A lifting aid hangs an elastic cord in front of each shoulder. This part carries the right-hand cord from the back plate over the shoulder. Datum: the middle of the upper clamp, with "up" along the clamped stem.

- Two clamps, 22 mm in bore and 15 mm long, hold the stem 148 mm apart.
- An M5 bolt, square to the back plate, locks the stem in the lower clamp.
- The front end lies 206 mm up, 268 mm forward and 111 mm to the right, which is 290 mm out in a plane turned 22.5° outward to the right. It points 10° above level in that plane.
- A plug fits into that end, held by a 4 mm cross pin 22 mm back. The cord's eye lies 15 mm beyond the end.
- The padded shoulder rises to about 100 mm, and the part must clear it.
- Load at the eye: 200 N, plumb, with the trunk leaning anywhere from 0 to 70°.
- 200 right-hand ones a year, as light as possible.

The clamps ask for 22 mm round stock, and a long cantilever worn on the body should be hollow. One bent 6061-T6 tube does it without joints.

The path is a straight stem, an 80° arch of 170 mm radius and a straight reach of 152 mm. The arch passes well above the shoulder, and a radius of almost eight diameters bends without flattening the tube much.

The eye lies 365 mm from the upper clamp's edge. When the lean sets the load square to that line, 200 N gives 73 N m. A 1.2 mm wall has 387 mm³ and sees 189 MPa against a yield of 240 MPa. A 1 mm wall would see 220 MPa, which is too close.

The bolt's hole is at the lower clamp, where the bending has run out. It is turned 22.5° from the arch's plane so that it meets the back plate squarely, and this is what makes the tube right-handed. The pin's hole runs across the arch's plane, near the neutral line.

The model, in CadQuery:

```python
"""Right boom. The origin is where the arch begins, 12 mm above the middle of the upper clamp; +x is up the stem, and the arch bends toward +y."""

from math import cos, radians, sin
import cadquery as cq

M5_CLEAR = 5.5
TUBE = 22
TUBE_WALL = 1.2
BOOM_SPREAD = 22.5
BOOM_STEM, BOOM_RADIUS, BOOM_ARCH, BOOM_REACH = 180, 170, 80, 152
CLAMPS = (12, 160)  # below the arch, along the stem
PIN = 4
PIN_DEPTH = 22
ARCH_END = (
    cq.Location((0, BOOM_RADIUS, 0), (0, 0, 1), BOOM_ARCH - 90)
    * cq.Location((BOOM_RADIUS, 0, 0), (1, 0, 0), -90)
)
BOOM_END = ARCH_END * cq.Location((0, 0, BOOM_REACH))  # z out of the tube's mouth


def arch_point(angle):
    return BOOM_RADIUS * sin(radians(angle)), BOOM_RADIUS * (1 - cos(radians(angle)))


def boom_tube(outside, inside, reach, stem=0, skip=0):
    """Along the boom's middle line; skip leaves out the first degrees of the arch."""
    x, y = arch_point(skip)
    way = cq.Vector(cos(radians(skip)), sin(radians(skip)), 0)
    start = cq.Vector(x, y, 0) - way * stem

    path = cq.Workplane("XY").moveTo(start.x, start.y)
    if stem:
        path = path.lineTo(x, y)
    path = path.threePointArc(
        arch_point((skip + BOOM_ARCH) / 2), arch_point(BOOM_ARCH)
    ).polarLine(reach, BOOM_ARCH)

    return (
        cq.Workplane(cq.Plane(start, (0, 0, 1), way))
        .circle(outside / 2)
        .circle(inside / 2)
        .sweep(path)
    )


def cross_bolt_way(side):
    return cq.Vector(0, cos(radians(BOOM_SPREAD)), side * -sin(radians(BOOM_SPREAD)))


side = -1

cross_bolt = (
    cq.Workplane(cq.Plane((-CLAMPS[1], 0, 0), (1, 0, 0), cross_bolt_way(side)))
    .circle(M5_CLEAR / 2)
    .extrude(TUBE, both=True)
)
pin = (
    cq.Workplane("XY", origin=(BOOM_END * cq.Location((0, 0, -PIN_DEPTH))).toTuple()[0])
    .circle(PIN / 2)
    .extrude(TUBE, both=True)
)

core = (
    boom_tube(TUBE, TUBE - 2 * TUBE_WALL, BOOM_REACH, BOOM_STEM)
    .cut(cross_bolt)
    .cut(pin)
)

result = core
```
